A patrol robot's hood is raised by two gas springs, and the lower end of each needs an anchor on the aluminium cage. The spring ends in a fork with a slot 8.3 mm wide, whose root is 16 mm from its 8 mm pin. The pin's axis is 51 mm from the centre line of a 25 mm square tube, measured square to the tube, and the slot's middle plane lies 4 mm off the tube's side face. As the hood opens the spring swings through 64 degrees, always on the side away from the tube. It pushes with up to about 200 N. The anchor sits under the hood, in damp air; 80 are made a year.

A flat plate laid on the tube's side falls in line with the slot if it is 8 mm thick, which leaves 0.15 mm on each side in the fork. I cut it by laser from 6061-T6, which welds to the cage.

The end round the pin has a radius of 12 mm, so the fork's root, at 16 mm, clears it through the whole swing. About 8 mm of metal is left on each side of the hole. The hole is drilled to 8.1 mm in a jig, because the pin turns in it and a laser-cut edge is rough.

The plate runs 57 mm from the pin, just past the tube's middle, and so laps its side by 18 mm for the welds. Bending at the tube's edge is 200 N × 39 mm = 7.8 N m, only 10 MPa, so softening by the weld does no harm.

The part in FreeCAD (millimetres):

```python
"""Gas spring lug."""

import math
import FreeCAD as App
import Part
from FreeCAD import Vector


def sind(angle):
    return math.sin(math.radians(angle))


def cosd(angle):
    return math.cos(math.radians(angle))


def plate(outline, thickness, holes=()):
    """A flat piece on z = 0. holes: (diameter, places)."""
    piece = Part.Face(outline).extrude(Vector(0, 0, thickness))
    for diameter, places in holes:
        for x, y in places:
            piece = piece.cut(Part.makeCylinder(diameter / 2, thickness + 2, Vector(x, y, -1)))
    return piece


CAGE_YS = (-150, 570)
CAGE_KNEE_Z, CAGE_TOP_Y, CAGE_Z = 760, 215, 900
HOOD_ARM = 8
GAS_FOOT = (46, 890)
GAS_PIN = 8
GAS_EAR = 24
GAS_HOLE = GAS_PIN + 0.1
HOOP_SLOPE = math.degrees(math.atan2(CAGE_Z - CAGE_KNEE_Z, CAGE_TOP_Y - CAGE_YS[0]))
GAS_LUG = (GAS_FOOT[1] - CAGE_KNEE_Z) * cosd(HOOP_SLOPE) - (GAS_FOOT[0] - CAGE_YS[0]) * sind(HOOP_SLOPE) + 6  # from its pin to just past the hoop's middle

r = GAS_EAR / 2
outline = Part.Wire([
    Part.Arc(Vector(r, 0, 0), Vector(0, r, 0), Vector(-r, 0, 0)).toShape(),
    Part.LineSegment(Vector(-r, 0, 0), Vector(-r, -GAS_LUG, 0)).toShape(),
    Part.LineSegment(Vector(-r, -GAS_LUG, 0), Vector(r, -GAS_LUG, 0)).toShape(),
    Part.LineSegment(Vector(r, -GAS_LUG, 0), Vector(r, 0, 0)).toShape(),
])

result = plate(outline, HOOD_ARM, [(GAS_HOLE, [(0, 0)])])
Part.show(result)
```
